The side beam of our walking toy is a 0.6 mm sheet standing on edge, 1.6 to 10.3 mm high (9.1 mm where the drive plate lies) and 104 mm long, and far too limp sideways. Give it a stiffener that a child can plug in without tools.

Measure along from the beam's middle and outward from its outer face. The beam offers three slots, 3.2 × 0.7 mm, at −19, 8.7 and 22.3 mm. End plates 0.6 mm thick stand with their inner faces at ±51.7 mm. Each has a slot 3.2 mm wide and 0.8 mm high, centred 2.7 mm out, and your part must hold the plates on.

A drive plate 6.4 mm wide and 1 mm thick lies against the beam at 15.5 mm. It must pass your part, and its shoulders rest on it out to 8.3 mm each side, pressing with up to 9 N. 100,000 a year.

A sheet laid square to the beam gives the most sideways stiffness for its mass. This one is 0.6 mm PET, 4.6 mm wide. At the drive plate a notch 1.2 mm deep leaves 3.4 mm, whose second moment is 0.6 × 3.4³/12 = 2.0 mm⁴. The beam, 9.1 mm high there, has at most 9.1 × 0.6³/12 = 0.16 mm⁴ alone, so even there the strip is some twelve times stiffer.

Three keys, 3 mm long, go through the beam and stand out 0.5 mm behind it. Two lie right under the drive plate's shoulders, so the 9 N passes into the beam without bending the strip.

Each end has a shoulder at 51.65 mm and a split arrowhead. The slit is 1.1 mm wide and runs 6.5 mm back, so the halves close through the slot; barbs of 0.55 mm then spring out behind the plate.

The part is flat and has no fold, so one die stroke finishes it.

The part in build123d (millimetres):

```python
"""Stiffener. Along the body (x), and outward from the beam's face (y)."""

from build123d import *

SKIN, CORE = 0.25, 0.1
LAMINATE = 2 * SKIN + CORE
STRUT = LAMINATE  # one solid sheet, as thick as the beam
TAB, TAB_PLAY, BARB, TAB_NOSE, TAB_SLIT, TAB_SPRING = 3, 0.1, 0.55, 3.2, 1.1, 6.5
GUIDE_Y = 52
BEAM_END = GUIDE_Y - LAMINATE / 2 - 0.05
STIFFENER_WIDTH = 4.6
STIFFENER_TAB = 2.7
CRANK_Y = 15.5
DRIVE_PLATE_WIDTH, DRIVE_PLATE_THICK, DRIVE_SHOULDER = 6.4, 1, 8.3
KEY_LENGTH = 3
STIFFENER_KEYS = (-19, CRANK_Y - DRIVE_SHOULDER + KEY_LENGTH / 2, CRANK_Y + DRIVE_SHOULDER - KEY_LENGTH / 2)  # two lie under the drive plate's shoulders


def polygon(points):
    """A face through the points, whichever way round they run."""
    area = sum(a[0] * b[1] - b[0] * a[1] for a, b in zip(points, points[1:] + points[:1]))
    with BuildSketch() as outline:
        Polygon(*(points if area > 0 else points[::-1]), align=None)
    return outline.sketch


def span(x0, x1, y0, y1):
    return polygon([(x0, y0), (x1, y0), (x1, y1), (x0, y1)])


def flat(plane, sketch, thick):
    """Adds a flat of sheet about the plane to the part being built."""
    extrude(plane.offset(-thick / 2) * sketch, thick, dir=plane.z_dir)


def sheet_piece(sketch, thick=SKIN):
    with BuildPart() as piece:
        flat(Plane.XY, sketch, thick)
    return piece.part


def barbed_tab(at, way):
    """Adds a split arrowhead to the sketch; it stands on a shoulder at 'at' and points along x (way 1) or against it."""
    neck = LAMINATE + 0.15
    half = [(-1, TAB / 2), (neck, TAB / 2), (neck, TAB / 2 + BARB), (neck + 0.5, TAB / 2 + BARB), (neck + TAB_NOSE, TAB / 2 - 0.3)]
    place = Pos(*at) * Rot(0, 0, 90 - 90 * way)
    add(place * polygon(half + [(x, -y) for x, y in half[::-1]]))
    add(place * SlotOverall(2 * TAB_SPRING, TAB_SLIT, mode=Mode.PRIVATE), mode=Mode.SUBTRACT)


with BuildSketch() as outline:
    add(span(-BEAM_END, BEAM_END, 0, STIFFENER_WIDTH))
    with Locations(*[(y, 0) for y in STIFFENER_KEYS]):
        Rectangle(KEY_LENGTH, 2 * LAMINATE + 1)
    with Locations((CRANK_Y, 0)):
        Rectangle(DRIVE_PLATE_WIDTH + 2 * TAB_PLAY, 2 * (DRIVE_PLATE_THICK + 2 * TAB_PLAY), mode=Mode.SUBTRACT)
    for way in (1, -1):
        barbed_tab((way * BEAM_END, STIFFENER_TAB), way)

result = sheet_piece(outline.sketch, STRUT)
```
